This piece joins a rover wheel's rim to its hub, and it is the only link between them.

Measured from the wheel's axis, the hub has a 58 mm spigot and an 88 mm flange. Eight M4 threads lie on a 74 mm circle, in pairs 10 degrees to either side of four square axes. The rim is a flat flange from 248 to 287 mm diameter, with sixteen 3.3 mm holes evenly spaced on a 260 mm circle, one of them on a hub axis. Hub and rim seats lie in one plane.

The motor puts up to 42 N m through it. A skid turn with half the rover on one wheel bends it out of its plane with 36 N m. It should be light and let sand fall out. Twelve a year, outdoors.

Both seats share a plane, so a flat laser-cut plate does the job, with no forming. Out-of-plane bending governs. With eight spokes, 36 N m puts 36/(4 × 0.12) = 75 N on the end of the worst one. Over the 76 mm to the hub flange that makes 5.7 N m.

In 4 mm plate a spoke 21 mm wide at the root has 56 mm³, so the stress is about 100 MPa. I use 7075-T6, which yields near 500, because stones will add shocks. The moment fades toward the rim, so the spokes taper to about 10 mm.

The windows between them have 7 mm corners to spread the stress, and they let sand out. The disc is 272 mm across, which leaves 6 mm from rivet centre to edge. A 58.3 mm bore centres it on the hub.

The model, in FreeCAD:

```python
"""Spoked face."""

import math
import FreeCAD as App
import Part
from FreeCAD import Vector

CLEAR = {2: 2.4, 2.5: 2.9, 3: 3.4, 4: 4.5, 5: 5.5}
RIM_HOLE = 3.3
RIM_RIVETS = 16
RIM_RIVET_R = 130
FACE_R, FACE_T, SPOKES, SPOKE_ROOT, SPOKE_TIP = 136, 4, 8, 23, 9
WINDOW_IN, WINDOW_OUT, WINDOW_CORNER = 30, 120, 7
HUB_PILOT = 58
HUB_SCREW_R = 37
HUB_PAIR = 10


def sin(a):
    return math.sin(math.radians(a))


def cos(a):
    return math.cos(math.radians(a))


def polar(r, a):
    return r * cos(a), r * sin(a)


def tilted(y, z, angle):
    return y * cos(angle) - z * sin(angle), y * sin(angle) + z * cos(angle)


def around(r, count, start=0):
    return [polar(r, start + 360 * k / count) for k in range(count)]


Z = Vector(0, 0, 1)


def on(z, points):
    return [Vector(x, y, z) for x, y in points]


def drill(d, depth, places):
    """Holes that go down from each place."""
    return [Part.makeCylinder(d / 2, depth, p, -Z) for p in places]


def flip(p):
    return Vector(p.x, -p.y, p.z)


HUB_SCREWS = [polar(HUB_SCREW_R, 90 * k + side * HUB_PAIR) for k in range(4) for side in (-1, 1)]

half = 180 / SPOKES

# One side of the window, along the edge of a spoke
inner, outer = on(0, [tilted(r, w / 2, -half) for r, w in ((WINDOW_IN, SPOKE_ROOT), (WINDOW_OUT, SPOKE_TIP))])
along = (outer - inner).normalize()
inward = Vector(-along.y, along.x, 0)
centre = Vector(outer.x - math.sqrt(WINDOW_OUT**2 - outer.y**2), 0, 0)

# Centres of the corner rounds: the two sides meet in a single round at the hub end
start = inner + inward * WINDOW_CORNER
tip = start - along * (start.y / along.y)
reach = tip - centre
b = reach.dot(along)
t = -b + math.sqrt(b**2 - reach.dot(reach) + (WINDOW_OUT - WINDOW_CORNER) ** 2)
corner = tip + along * t

outward = (corner - centre).normalize()
side_in = tip - inward * WINDOW_CORNER
side_out = corner - inward * WINDOW_CORNER
corner_mid = corner + (outward - inward).normalize() * WINDOW_CORNER
arc_end = centre + outward * WINDOW_OUT

window = Part.Face(Part.Wire([
    Part.Arc(flip(side_in), tip - Vector(WINDOW_CORNER, 0, 0), side_in).toShape(),
    Part.LineSegment(side_in, side_out).toShape(),
    Part.Arc(side_out, corner_mid, arc_end).toShape(),
    Part.Arc(arc_end, centre + Vector(WINDOW_OUT, 0, 0), flip(arc_end)).toShape(),
    Part.Arc(flip(arc_end), flip(corner_mid), flip(side_out)).toShape(),
    Part.LineSegment(flip(side_out), flip(side_in)).toShape(),
])).extrude(Z * FACE_T)
windows = [window.rotated(Vector(0, 0, 0), Z, half + 360 * k / SPOKES) for k in range(SPOKES)]

face = Part.makeCylinder(FACE_R, FACE_T)
face = face.cut(windows)
face = face.cut(drill(HUB_PILOT + 0.3, FACE_T, on(FACE_T, [(0, 0)])))
face = face.cut(drill(CLEAR[4], FACE_T, on(FACE_T, HUB_SCREWS)))
face = face.cut(drill(RIM_HOLE, FACE_T, on(FACE_T, around(RIM_RIVET_R, RIM_RIVETS))))

result = face
Part.show(result)
```
